This is the wheel-side half of a split gearbox for a toy robot car. Sizes are in mm from the output axis at the seam, y toward the motor, z toward the wheel.

1. Output shaft: 5.45 thick, shoulder at z 8.4, 13 N at 150 rpm.
2. Fixed gear pin: 2 thick, at y 11.5, ending at z 10.65.
3. Gears: radius 9.4 round the shaft, 7.5 round the pin.
4. Motor: 20.1 round, 15.1 across flats, front at y 25.2, axis in the seam. Its bearing boss, 6.15 round, stands 1.6 out of the front, and its pinion, 5.95 round, reaches in to y 18.2. A strap with 5 wide eyes, 1.4 thick, pulls it home from y 30.6.
5. Two M3 screws cross at y 20.5, 17.5 apart. A bracket 10 wide lies on the face at z 10.2. Height 22.5.
6. The other half brings two 1.6 pegs, 3 long, at y -8.3, 17 apart; 1.7 screw threads at y 23, 10.6 apart, for screws with heads 3.2 round and 1.4 high; and a nose lug 5 wide, 2.4 thick, astride the seam at y -11.
7. 40,000 a year.

Gears, shaft and pin go in from the seam, so the half is moulded in ABS and parted there, with 1.3 mm walls round the gears.

The shaft runs in a 5.65 mm bore. Its boss stops at z 8.5, 0.1 mm from the shoulder. A 0.4 mm collar outside lengthens the bearing to 2.1 mm; less the lead-in, 13 N gives about 1.3 MPa.

The pin ends beyond the outer face, so a 4.2 mm stud, 1.8 mm high, covers its seat and leaves 1.1 mm of plastic over it.

Screw heads are sunk 2 mm, because the bracket lies over them. The peg holes are hexagons, 1.57 mm across flats. They grip each round peg by 0.03 mm on six lines, and so hold the nose shut with a light press.

A neck holds 11.6 mm of the motor with 0.1 mm of play a side. A window under the strap hook lets the mould's core form the lip without a slide.

The model, in CadQuery:

```python
"""Outer case."""

from math import cos, radians, tan
import cadquery as cq

DRAFT = 0.6  # degrees, on moulded walls
PLAY = 0.2  # on the diameter of moulded fits
END_PLAY = 0.1  # between neighbours on a gear spindle: 0.2 in all on the pin, 0.3 on the output shaft
LEAD_IN = 0.3  # chamfer on bores and peg holes
CASE_H, CASE_NOSE, CASE_END, NOSE_R, CASE_EDGE_R = 22.5, -11, 25.8, 4.5, 0.6
INNER_DEPTH, OUTER_DEPTH, CASE_WALL = 8.6, 10.2, 1.3
NECK_D, NECK_END = 22.2, 36.8
LUG_W = 5
LUG_T = 2.4
MOUNT_Y, MOUNT_PITCH, MOUNT_HOLE_D = 20.5, 17.5, 3.1
CASE_SCREW_Y = 23
CASE_SCREW_PITCH = 10.6
CASE_SCREW_HOLE_D = 2.1
CASE_SINK_D = 3.6
CASE_SINK = 2
PEG_D = 1.6
PEG_L = 3
PEG_PITCH = 17
PEG_Y = -8.3
PEG_HOLE_L = 7
PEG_SOCKET_D = 3.6
PEG_HOLE_FLATS = 1.57  # a hexagon, without draft where its flats grip the round peg by 0.03 and hold the nose shut
STUD_D, STUD_H, STUD_EDGE_R = 4.2, 1.8, 0.5  # covers the gear pin's seat
COLLAR_D, COLLAR_H = 7.4, 0.4  # round the shaft, on the wheel's side
HOOK_Y, HOOK_W, HOOK_L, HOOK_H, HOOK_LIP = 30.6, 4.4, 1.6, 2.3, 0.7
HOOK_WINDOW = 1.2  # lets the mould form the hook's lip
GEAR_ROOM_R = CASE_H / 2 - CASE_WALL
ROOM_CORNERS = [(GEAR_ROOM_R, 17.8), (7.6, 17.8), (3.2, 21.4), (3.2, 23.8)]  # round the screw bosses
JOURNAL_D = 5.65
JOURNAL_BOSS_D = 8
PIN_BOSS_D = 4.6
PIN_D, PIN_L, PIN_FOOT, PIN_PLAY, PIN_FLOAT = 2, 18, -7.35, 0.05, 0.5  # trapped between two blind seats
MODULE = 0.5
COMPOUND_PINION = 12
OUTPUT = 34
PIN_Y = MODULE * (OUTPUT + COMPOUND_PINION) / 2
THRUST_Z = 8.4
OUTER_HALF = (OUTER_DEPTH, THRUST_Z + END_PLAY, THRUST_Z + END_PLAY, PIN_FOOT + PIN_L + PIN_FLOAT / 2, PEG_SOCKET_D)
MOTOR_Y = 25.2
MOTOR_D = 20.1
MOTOR_FLATS = 15.1
MOTOR_PLAY, BOSS_PLAY = 0.2, 0.1  # the bearing boss centres the motor, and the flats keep it from turning
BOSS_D = 6.15
STRAP_PAD_T = 1.4


def flatted(diameter, flats):
    """A circle with two flats, which face along y."""
    return cq.Sketch().circle(diameter / 2).rect(2 * diameter, flats, mode="i")


def drafted_hole(diameter, depth):
    """A cored hole from z = 0 upward, which narrows by the draft."""
    return cq.Solid.makeCone(diameter / 2, diameter / 2 - depth * tan(radians(DRAFT)), depth)


def pair(tool, pitch, y):
    """Two copies of a tool, side by side across the case."""
    return cq.Workplane(origin=(0, y, 0)).rarray(pitch, 1, 2, 1).eachpoint(lambda loc: tool.moved(loc))


def case_body(depth):
    """The solid outside of a case half, which rises from the seam at z = 0."""
    neck = (
        cq.Workplane("XZ", origin=(0, NECK_END, 0))
        .placeSketch(flatted(NECK_D, 2 * INNER_DEPTH))
        .extrude(NECK_END - CASE_END + CASE_WALL)
        .intersect(cq.Workplane().rect(2 * NECK_D, 2 * NECK_END).extrude(depth + 1, taper=DRAFT))
    )
    outline = (
        cq.Sketch()
        .push([(0, (CASE_NOSE + CASE_END) / 2)])
        .rect(CASE_H, CASE_END - CASE_NOSE)
        .reset()
        .vertices("<Y")
        .fillet(NOSE_R)
        .reset()
    )
    box = (
        cq.Workplane()
        .placeSketch(outline)
        .extrude(depth, taper=DRAFT)
        .faces(">Z")
        .edges("not >Y")
        .fillet(CASE_EDGE_R)
    )
    return neck.union(box)


def gear_room(ceiling, peg_boss):
    """The drafted room for the gears, between the peg bosses and the screw bosses."""
    boss_x, boss_y = (PEG_PITCH - peg_boss) / 2, PEG_Y + peg_boss / 2
    side = [(boss_x, CASE_NOSE + CASE_WALL), (boss_x, boss_y), (GEAR_ROOM_R, boss_y), ROOM_CORNERS[0]]
    plan = (
        cq.Sketch()
        .polygon([*side, *[(-x, y) for x, y in side[::-1]], side[0]])
        .vertices(cq.selectors.BoxSelector((-boss_x - 0.1, boss_y - 0.1, -1), (boss_x + 0.1, boss_y + 0.1, 1)))
        .fillet(peg_boss / 2)
        .reset()
        .vertices("<X or >X or <Y")
        .fillet(CASE_EDGE_R)
        .reset()
    )
    room = cq.Workplane().placeSketch(plan).extrude(ceiling, taper=DRAFT)

    # the slanted walls run on into the rooms at both their ends
    (x1, y1), (x2, y2) = ROOM_CORNERS[1:3]
    dx, dy = (x1 - x2) / 4, (y1 - y2) / 4
    slant = [(x1 + dx, y1 + dy), (x2 - dx, y2 - dy)]
    room = room.union(
        cq.Workplane().polyline([*slant, *[(-x, y) for x, y in slant[::-1]]]).close().extrude(ceiling, taper=DRAFT)
    )

    end_x, end_y = ROOM_CORNERS[-1]
    end = cq.Sketch().push([(0, end_y / 2)]).rect(2 * end_x, end_y).reset().vertices(">Y").fillet(CASE_EDGE_R).reset()
    room = room.union(cq.Workplane().placeSketch(end).extrude(ceiling, taper=DRAFT))
    return room.faces(">Z").edges().fillet(CASE_WALL / 4)


def case_room(depth, journal_z, pin_z, peg_boss):
    """What the core leaves hollow in a case half: gear room, motor seat, and the window under the strap hook."""
    ceiling, lean = depth - CASE_WALL, tan(radians(DRAFT))
    room = (
        cq.Workplane("XZ", origin=(0, NECK_END + 1, 0))
        .placeSketch(flatted(MOTOR_D + MOTOR_PLAY, MOTOR_FLATS + MOTOR_PLAY))
        .extrude(NECK_END - CASE_END + 3)
        .intersect(
            cq.Workplane(origin=(0, MOTOR_Y - lean * MOTOR_FLATS / 2 + NECK_END / 2, 0))
            .rect(2 * NECK_D, NECK_END)
            .extrude(depth, taper=DRAFT)
        )
        .union(gear_room(ceiling, peg_boss))
    )
    boss_r = (BOSS_D + BOSS_PLAY) / 2
    room = room.union(
        cq.Workplane("XZ", origin=(0, MOTOR_Y + 1, 0))
        .moveTo(boss_r, 0)
        .threePointArc((0, boss_r), (-boss_r, 0))
        .close()
        .extrude(CASE_WALL + 2)
    )
    for y, diameter, z in ((0, JOURNAL_BOSS_D, journal_z), (PIN_Y, PIN_BOSS_D, pin_z)):
        height = ceiling - z
        tip_r = diameter / 2 - height * tan(radians(2 * DRAFT))
        room = room.cut(
            cq.Workplane(
                obj=cq.Solid.makeCone(diameter / 2, tip_r, height, cq.Vector(0, y, ceiling), cq.Vector(0, 0, -1))
            )
        )
    window_z = MOTOR_FLATS / 2 - 1
    window = cq.Workplane(origin=(0, HOOK_Y - HOOK_WINDOW / 2, window_z)).box(
        HOOK_W, HOOK_WINDOW, INNER_DEPTH + STRAP_PAD_T + END_PLAY - window_z, centered=(True, True, False)
    )
    return room.union(window)


def case_half(depth, journal_z, pin_z, pin_end, peg_boss):
    """What both halves share: shell, strap hook, journal, gear pin's seat and mounting holes."""
    lip_z, top = INNER_DEPTH + STRAP_PAD_T + END_PLAY, INNER_DEPTH + HOOK_H
    hook = (
        cq.Workplane("YZ")
        .polyline([
            (HOOK_Y, INNER_DEPTH), (HOOK_Y + HOOK_L, INNER_DEPTH), (HOOK_Y + HOOK_L / 2, top),
            (HOOK_Y - HOOK_LIP, top), (HOOK_Y - HOOK_LIP, lip_z), (HOOK_Y, lip_z),
        ])
        .close()
        .extrude(HOOK_W / 2, both=True)
    )
    half = case_body(depth).union(hook)
    if pin_end > depth:
        stud = (
            cq.Workplane(origin=(0, PIN_Y, depth))
            .circle(STUD_D / 2)
            .extrude(STUD_H, taper=3 * DRAFT)
            .faces(">Z")
            .edges()
            .fillet(STUD_EDGE_R)
        )
        collar = cq.Workplane(origin=(0, 0, depth)).circle(COLLAR_D / 2).extrude(COLLAR_H)
        half = half.union(stud).union(collar)
    half = half.cut(case_room(depth, journal_z, pin_z, peg_boss))
    half = (
        half.copyWorkplane(cq.Workplane(cq.Plane((0, 0, journal_z), (1, 0, 0), (0, 0, -1))))
        .pushPoints([(0, 0)])
        .cskHole(JOURNAL_D, JOURNAL_D + 2 * LEAD_IN, 82, depth)
    )
    half = (
        half.copyWorkplane(cq.Workplane(cq.Plane((0, PIN_Y, pin_z), (1, 0, 0), (0, 0, -1))))
        .pushPoints([(0, 0)])
        .cskHole(PIN_D + PIN_PLAY, PIN_D + 2 * LEAD_IN, 82, pin_end - pin_z)
    )
    mount_hole = drafted_hole(MOUNT_HOLE_D + 2 * depth * tan(radians(DRAFT)), depth)
    return half.cut(pair(mount_hole, MOUNT_PITCH, MOUNT_Y))


def lug_notch():
    """The room in the outer half's nose for the root of the inner half's lug."""
    return cq.Workplane(origin=(0, CASE_NOSE, 0)).box(
        LUG_W + PLAY, 3 * CASE_WALL, (LUG_T + PLAY) / 2, centered=(True, True, False)
    )


case = case_half(*OUTER_HALF)
case = case.cut(pair(drafted_hole(CASE_SCREW_HOLE_D, OUTER_DEPTH), CASE_SCREW_PITCH, CASE_SCREW_Y))
case = case.cut(
    cq.Workplane(origin=(0, CASE_SCREW_Y, OUTER_DEPTH))
    .rarray(CASE_SCREW_PITCH, 1, 2, 1)
    .circle(CASE_SINK_D / 2)
    .extrude(-CASE_SINK)
)
for z, length, taper in ((0, PEG_L, 0), (PEG_L, PEG_HOLE_L - PEG_L, DRAFT)):
    case = case.cut(
        cq.Workplane(origin=(0, PEG_Y, z))
        .rarray(PEG_PITCH, 1, 2, 1)
        .polygon(6, PEG_HOLE_FLATS / cos(radians(30)))
        .extrude(length, taper=taper)
    )
case = case.cut(pair(cq.Solid.makeCone(PEG_D / 2 + LEAD_IN, PEG_D / 2 - LEAD_IN, 2 * LEAD_IN), PEG_PITCH, PEG_Y))
case = case.cut(lug_notch())

result = case
```
